An animatronic head has a lower jaw that nods through 20° on an 8 mm pin, and this part is the fixed half of that hinge. It sits in a 6 mm steel plate that stands upright in the head's middle, with the pin square to the plate. Two dry flanged bushes carry the pin: 10 mm outside, 7.5 mm long including a 1 mm flange of 15 mm. The jaw's side plates run outside the flanges, in a cavity 86 mm wide. Spring and cable together load the pin with about 50 N, and the chin's tip, 178 mm away, must not wag visibly. The hinge is never greased. Make 20 a year.

Even if one bush of 8 x 6.5 mm takes all 50 N, pressure is only about 1 MPa, so steadiness sets the size. A length of 30 mm puts a bush at each end. With 0.08 mm of play between pin and bush, the chin's tip can swing about half a millimetre to each side.

It is a plain turned sleeve of S235, which welds to the plate without trouble. The outside is 22 mm, so the wall round the bore is 6 mm thick and holds its shape under the weld. With the plate at mid-length, 12 mm stands out on each side.

The 10 mm bore is reamed right through in one pass after welding, so both bushes lie on one line whatever the heat has done. Half-millimetre chamfers lead the bushes in, and the flat ends carry their flanges.

The part in CadQuery (millimetres):

```python
"""Jaw boss."""

import cadquery as cq

BUSH_BORE = 8
BUSH_WALL = 1
BUSH_D = BUSH_BORE + 2 * BUSH_WALL
BOSS_D, BOSS_LENGTH = 22, 30
profile = [(BOSS_D - 1, 0), (BOSS_D, 0.5), (BOSS_D, BOSS_LENGTH - 0.5), (BOSS_D - 1, BOSS_LENGTH), (BUSH_D + 1, BOSS_LENGTH), (BUSH_D, BOSS_LENGTH - 0.5), (BUSH_D, 0.5), (BUSH_D + 1, 0)]

result = (
    cq.Workplane("XZ")
    .polyline([(d / 2, z) for d, z in profile])
    .close()
    .revolve(360, (0, 0), (0, 1))
)
```
